- Purpose: hides the gap between an arm's tube and the ball-shaped cover of its shoulder, and keeps children's fingers (8.6 mm) out of the ball's slot above the arm.
- Datum: the shoulder's axis and the ball's centre; arm toward −x, z up.
- Tube: outside 50 × 80 mm, corners R3, centred at z = −3, ends at x = −72.
- Ball: fixed, R60 outside, R57.5 inside, in two halves that go on sideways. Its slot is 38 mm wide and ends 16° in front of the vertical. Inside, a way 45.4 mm wide is free from R49 outward.
- Arm's core: 36 mm wide, from z = −4.5 to 22, with an M4 thread at (−65, 8) on the far side.
- Under the core: the levelling rod's guard, 37.4 mm wide, which moves between the collar's sides.
- Fixed neck below: R42, its axis 20 mm behind the datum.
- Swing: ±35°, and 5° beyond.
- No load but hands. 20 a year.

Two jobs meet here: a collar that carries on the tube's outline, and a curved visor inside the ball. As one piece the visor is undercut, so it is printed in PA12 powder and painted.

The visor is a strip of a sphere, R56.8 outside and 2.5 mm thick, which runs 0.7 mm inside the ball. It is 44 mm wide, so it laps the slot by 3 mm a side and still fits its way. It reaches 27° behind the vertical. With the arm 35° down it still covers the slot's end by 8°, and by 3° at the overtravel.

The collar's end is hollowed to R61 for the ball, and cut across to R58, so that the halves can slide on. A bite of R43 clears the neck at the bottom of the swing. Below the core the piece is open, and no lip sweeps over the slot's edge. One M4 screw holds it.

Beside the core the visor runs down in two strips, 3.7 mm wide and 22 mm high. The cut for the core is kept to the core's own width, so the strips have their full 2.5 mm at the root, about 9 mm² each, and at R49.6 they still fit the way. A wider cut, as far forward as x = −48, would leave each hanging by a corner of about 1 mm²: they would snap off in cleaning or handling, and could drop into the ball.

The model, in FreeCAD:

```python
"""Arm collar."""

import math
import FreeCAD as App
import Part
from FreeCAD import Vector

SHOULDER_X = -20
SWING = 35
OVERTRAVEL = 5  # degrees past its range at which the arm still clears its covers
PRINT_WALL = 2.5
BALL_R = 60
NECK_R = 42
BALL_SLOT = 38
FORK_GAP = 38
ROOT_W = 36
ROOT_TOP = 22
ROOT_BOTTOM = -4.5
GUARD_W = FORK_GAP - 0.6
VISOR_END = 63
VISOR_W = BALL_SLOT + 6
ARM_H = 80
ARM_W = 50
ARM_WALL = 3
ARM_LINE = -3
ARM_START = 72
COLLAR_SCREW = (-65, 8)
CLEAR = {3: 3.4, 4: 4.5, 5: 5.5, 6: 6.6, 8: 9, 10: 11}


def box_below(length, width, height, top):
    """A box centred on the z axis, with its upper face at top."""
    return Part.makeBox(length, width, height, Vector(-length / 2, -width / 2, top - height))


visor, play = BALL_R - PRINT_WALL - 0.7, 0.3
Y = Vector(0, 1, 0)

collar = Part.makeBox(ARM_START - 34, ARM_W, ARM_H, Vector(-ARM_START, -ARM_W / 2, ARM_LINE - ARM_H / 2))
collar = collar.makeFillet(ARM_WALL, [e for e in collar.Edges if e.BoundBox.XLength > 1])
collar = collar.cut(Part.makeSphere(BALL_R + 1))
# the ball's halves slide on sideways
collar = collar.cut(Part.makeCylinder(BALL_R - 2, ARM_W, Vector(0, -ARM_W / 2, 0), Y))
# it clears the neck at the bottom of its swing
neck = Part.makeCylinder(NECK_R + 1, 2 * BALL_R, Vector(-SHOULDER_X, 0, -2 * BALL_R))
collar = collar.cut(neck.rotated(Vector(0, 0, 0), Y, SWING + OVERTRAVEL))

# the visor that closes the ball's slot
shell = Part.makeSphere(visor, Vector(0, 0, 0), Y)
shell = shell.fuse(Part.makeBox(20, BALL_SLOT - 4, 7, Vector(-64, -(BALL_SLOT - 4) / 2, ROOT_TOP)))
shell = shell.cut(Part.makeSphere(visor - PRINT_WALL, Vector(0, 0, 0), Y))
x = 2 * BALL_R * math.cos(math.radians(VISOR_END))
z = 2 * BALL_R * math.sin(math.radians(VISOR_END))
points = [Vector(px, -VISOR_W / 2, pz) for px, pz in [(-ARM_START, 0), (0, 0), (x, z), (-ARM_START, z)]]
sector = Part.Face(Part.makePolygon(points + points[:1])).extrude(Vector(0, VISOR_W, 0))
collar = collar.fuse(shell.common(sector)).removeSplitter()

# it is open below, so that no lip sweeps over the slot's edge
collar = collar.cut(box_below(3 * ARM_START, ROOT_W + 2 * play, ARM_H, ROOT_TOP + play))
collar = collar.cut(box_below(3 * ARM_START, GUARD_W + 4 * play, ARM_H, ROOT_BOTTOM))

screw_hole = Part.makeCylinder(CLEAR[4] / 2, 8, Vector(COLLAR_SCREW[0], ARM_W / 2, COLLAR_SCREW[1]), Vector(0, -1, 0))
collar = collar.cut(screw_hole)

result = collar.removeSplitter()
Part.show(result)
```
